Round each winding head of a servo motor, 3,000 a year, we need insulation between the copper and the earthed frame, for a 560 V supply and up to 140 C. The head is 85.9 mm across and stands 21 mm out of the stack's face; at the tighter end of the motor the frame is bored 89 mm, beginning 2 mm from that face and running to 26 mm. Lacing cords 0.5 mm thick go round the head and whatever lies on it, passing close to the stack's face, before the whole is dipped in resin.

Between copper and frame there is only about 1.5 mm of air, and a cord or a stray wire can bridge that. A band of film settles it: PET with fleece, class F, 0.25 mm thick, cut as a strip and bent round the head. At 86.45 mm outside it leaves 1.3 mm to the frame, enough for the cords.

The strip is 22.5 mm wide. It starts 1.5 mm from the stack so that the cords can pass under its edge. It stands 3 mm past the head's top, which lengthens the path from wire to frame over the rim.

The strip's ends must overlap, so that no slit is left through which a wire could face the frame. A strip of 269 mm would cover 358 degrees only and leave a slit of 1.5 mm. So the strip is 281 mm long: one end steps out across that slit and laps the other by 10 mm. Over the lap 1.0 mm is left to the frame, still enough for the cords.

CAD program (build123d, mm):

```python
"""Head insulation. A ring of film between a winding head and the frame.

Z points away from the stack; z = 0 is the film's edge next to it, 1.5 mm from the stack's face.
"""

from build123d import *

FILM = 0.25
FILM_GAP = 0.03  # filled with resin
HEAD = 21
HEAD_OUTER = 43.1
SHROUD_FOOT, SHROUD_OVER = 1.5, 3  # the film round a head starts this far from the stack, and overhangs by this
SHROUD_ANGLE = 358  # of film on the head; in the rest of the turn one end steps out over the other
LAP_ANGLE = 13.3  # the ends lap by 10 mm


def section(points, rounded=(), radius=0):
    """Half the section of a round body, from (radius, z) points; the corners whose numbers are listed are rounded."""
    with BuildSketch(Plane.XZ) as half:
        with BuildLine():
            Polyline(*points, close=True)
        make_face()
        if rounded:
            fillet([half.vertices().sort_by_distance((*points[k], 0))[0] for k in rounded], radius)
    return half.sketch


def ring(bore, outside, start, end):
    return section([(bore / 2, start), (outside / 2, start), (outside / 2, end), (bore / 2, end)])


SHROUD_BORE = HEAD_OUTER - FILM / 2
LAP_BORE = SHROUD_BORE + FILM + FILM_GAP
SHROUD_H = HEAD + SHROUD_OVER - SHROUD_FOOT

with BuildPart() as shroud:
    revolve(ring(2 * SHROUD_BORE, 2 * (SHROUD_BORE + FILM), 0, SHROUD_H), Axis.Z, SHROUD_ANGLE)
    with BuildSketch():  # the step from the head out to the lap
        Polygon((SHROUD_BORE, 0), *[Vector(r, 0).rotate(Axis.Z, SHROUD_ANGLE) for r in (LAP_BORE, LAP_BORE + FILM)], (SHROUD_BORE + FILM, 0), align=None)
    extrude(amount=SHROUD_H)
    revolve(Rot(0, 0, SHROUD_ANGLE - LAP_ANGLE) * ring(2 * LAP_BORE, 2 * (LAP_BORE + FILM), 0, SHROUD_H), Axis.Z, LAP_ANGLE)

result = shroud.part
```
